An electric actuator raises a mower's deck by pushing on a fork, and this pin joins the two.

The fork has two 6 mm plates, 52 mm apart between their middles, with 8.3 mm holes. The actuator's bronze eye block is 27 mm wide with an 8 mm hole, and its middle lies 17 mm inside the outer plate's middle. A loose sleeve fills the rest of the gap.

- The actuator can hold up to 2,500 N across the pin.
- The block turns on the pin as the fork swings 68 degrees.
- Fitters push the pin in from the outer side and must be able to remove it with hand tools, again and again.
- Rain, dust and wet grass reach it.
- Each machine has two: 2,000 a year.

The holes fix the diameter, so strength has to come from the steel. Taking the load as a point, the moment is 2,500 x 35 x 17 / 52 = 28.6 N m. On a 7.9 mm pin that is 590 MPa. Plain C45 would bend, while quenched and tempered 42CrMo4 yields at about 900 MPa in this size.

The pin is turned from bar that is already heat-treated, so nothing distorts later. A head of 14 x 2 mm stops it at the outer plate. The plates measure 58 mm over their outer faces. The groove for a snap-on clip starts at 58.5 mm, which leaves 0.5 mm of play. The groove is 6 mm in diameter but lies outside the plates, where there is no bending. A 0.8 mm chamfer leads the end through the sleeve and both plates, and zinc plating keeps the pin from rusting in.

The part in CadQuery (millimetres):

```python
"""Rod end pin."""

import cadquery as cq

LINK = 6
LEVER_Y = 236
CHEEK_Y = 288
PIN_PLAY = 0.1
EYE_PIN_D = 8
CLIPS = {12: (9, 18.5, 1.1), 10: (8, 16, 1.0), 8: (6, 12, 0.7)}  # DIN 6799 by shaft: groove, outside, thickness
ROD_END_PIN = (EYE_PIN_D, 14, 2, CHEEK_Y - LEVER_Y + LINK + 0.5)


def pin_section(d, head_d, head_h, grip):
    """A headed pin with a groove for a DIN 6799 clip; the head stands on z = 0."""
    r, (groove, _, clip) = (d - PIN_PLAY) / 2, CLIPS[d]
    end = -grip - clip - 3
    return [(head_d / 2 - 0.8, head_h), (head_d / 2, head_h - 0.8), (head_d / 2, 0), (r, 0), (r, -grip), (groove / 2, -grip),
            (groove / 2, -grip - clip - 0.1), (r, -grip - clip - 0.1), (r, end + 0.8), (r - 0.8, end)]


sizes = ROD_END_PIN

line = pin_section(*sizes)
result = (
    cq.Workplane("XZ")
    .polyline([(0, line[0][1]), *line, (0, line[-1][1])])
    .close()
    .revolve(360, (0, 0, 0), (0, 1, 0))
)
```
